- Push button that opens a spring wire clamp when a small screwdriver presses it; the spring returns it.
- Datum: a point on the terminal's top face. u runs toward the wire, v up, y from the channel's middle.
- Channel: u 0.3 to 3.5, y ±1.7. The button's top lies level with v 0 at rest.
- Ledge for the end stop: v -4.2, from u 0.3 to 1.75.
- The wall at u 3.5 ends at v -3.6. Below it the room widens to u 4.1, and to 4.5 at v -7.5. The wall at u 4.5 ends at v -10.7.
- Spring loop to pass: radius 2.4 about (0.5, -7.6).
- Spring leg to press: a hollow bend of 2.05 radius about (5.42, -9.35), which runs on down at 30 degrees toward the wire. Push it 2.2 down, but never touch it at rest. At full stroke it has swung to 47.5 degrees.
- The spring pushes back with about 13 N; the screwdriver may press with 40 N.
- It must not fall out. V-0, 2.5 million a year.

The ledge and the leg set the length. A head 1.8 tall lands on the ledge after 2.4 of travel. The nose starts 0.2 above the leg, which leaves 2.2 of push and no contact at rest. Past that point the ledge takes the 40 N, not the spring.

The shank leans outward so that it clears the loop by about 0.1 at full stroke. It ends in a nose of 0.35 radius that slides on the leg. Near the nose it is about 0.7 x 2.8, so 13 N makes only 7 MPa of compression. Bending counts for more: at full stroke the sloping leg also pushes the nose toward the wire, with 13 x tan 47.5° = 14 N. That acts 2.1 below the end of the wall at u 4.5, where the shank is 0.92 x 2.8, and makes about 75 MPa. PBT-GF30 V0 breaks at about 120 MPa, so the shank holds by a factor of 1.6. A shoulder reaches to u 4.0, 0.5 behind the channel wall, and keeps the button in.

I mould it in PBT-GF30 V0, which is stiff and takes up little water, so the 0.1 to 0.15 play a side stays. The profile runs across the width, so the tool parts down the middle. The head has a 0.8 slot for the screwdriver and a dimple for a pen, formed by a slide, and a small rebate keeps the gate's stub off the channel.

The part in CadQuery (millimetres):

```python
"""Button."""

import cadquery as cq

BUTTON_U0 = 0.45
BUTTON_U1 = 3.35
BUTTON_W = 3.2
BUTTON_H, SHANK_U, SHANK_W, SHOULDER, NOSE_U, NOSE_V, NOSE_R = 1.8, 1.9, 2.8, (4, -3.6), 4.05, -10.15, 0.35
GATE_U, GATE_TOP = BUTTON_U0 + 0.4, -0.9  # a rebate in the head keeps the gate's stub off the channel's wall


def make_button():
    """x is u and z is v; the shoulder keeps it in, and the shank passes the spring's loop to press on its leg."""
    body = (
        cq.Workplane("XZ")
        .moveTo(BUTTON_U0, 0)
        .lineTo(BUTTON_U1, 0)
        .lineTo(BUTTON_U1, SHOULDER[1])
        .lineTo(*SHOULDER)
        .lineTo(NOSE_U + NOSE_R, -7.6)
        .lineTo(NOSE_U + NOSE_R, NOSE_V)
        .threePointArc((NOSE_U, NOSE_V - NOSE_R), (NOSE_U - NOSE_R, NOSE_V))
        .lineTo(3.05, -4.8)
        .lineTo(2.55, -3.6)
        .lineTo(SHANK_U, -2.9)
        .lineTo(SHANK_U, -BUTTON_H)
        .lineTo(BUTTON_U0, -BUTTON_H)
        .close()
        .extrude(SHANK_W / 2, both=True)
    )

    # the head's drafted sides
    cheek = (
        cq.Workplane("XZ", origin=(BUTTON_U0, -SHANK_W / 2, -BUTTON_H))
        .rect(BUTTON_U1 - BUTTON_U0, BUTTON_H, centered=False)
        .extrude((BUTTON_W - SHANK_W) / 2, taper=30)
    )
    body = body.union(cheek).union(cheek.mirror("XZ"))

    gate = cq.Workplane("XY", origin=(BUTTON_U0, -BUTTON_W / 2, -BUTTON_H)).box(
        GATE_U - BUTTON_U0, BUTTON_W, GATE_TOP + BUTTON_H, centered=False
    )

    # slot for a screwdriver, dimple for a pen
    middle = (BUTTON_U0 + BUTTON_U1) / 2
    slot = cq.Workplane("XY", origin=(middle, 0, 0)).box(0.8, BUTTON_W, 1)
    dimple = cq.Workplane(obj=cq.Solid.makeCone(0.3, 0.95, 0.8, pnt=cq.Vector(middle, 0, -0.8)))
    return body.cut(gate).cut(slot).cut(dimple)


result = make_button()
```
